A feeder's post is fixed to its base by one M8 screw from below. We need the piece inside the post's foot that takes this screw and also stops the post from turning.

Datum is the post's end face. Above it, the post's bore is 18.0 mm square with 0.9 mm corners, and each wall has a 6 mm hole centred 9 mm up. Below it lies the base bar: an 18 mm square hole through its 2.1 mm top wall, then a hollow, with the inner face of the bottom wall 10.6 mm down. The screw is 16 mm long under its head and passes through that bottom wall, also 2.1 mm thick.

The pull reaches 6.1 kN when the owner tightens hard. The post's end must seat before this piece touches the bottom. 30,000 a year.

One square section can fill the post's bore and the hole in the base, since both are 18 mm. Stock 11/16 inch bar, 17.46 mm square, fits each with about 0.55 mm of play. It is S235, which welds well, and it only needs sawing, drilling and tapping.

The length is 25 mm. Of this, 10.2 mm stands out of the post, through the top wall and on to 0.4 mm short of the bottom one, so the post's end seats first. The other 14.8 mm lies in the post and covers the four holes, where plug welds hold it. At 6.1 kN they carry 6100 / (4 x 28.3) = 54 MPa in shear.

The M8 thread runs right through. The screw engages 13.5 mm of it, 1.7 diameters.

The part in OpenSCAD (millimetres):

```openscad
// Post nut. z = 0 is its lower end, 10.2 mm below the post's end face; z points up into the post.

$fn = 96;

nut_side = 17.462;  // the post nut is 11/16 inch square bar, tapped through
nut_r = 0.3;
nut_h = 25;
m8 = [8, 1.25];
eps = 0.01;

module nut() {
    difference() {
        linear_extrude(nut_h)
            offset(r = nut_r)
                square(nut_side - 2 * nut_r, center = true);
        translate([0, 0, -eps])
            cylinder(d = m8[0], h = nut_h + 2 * eps);
    }
}

nut();
```
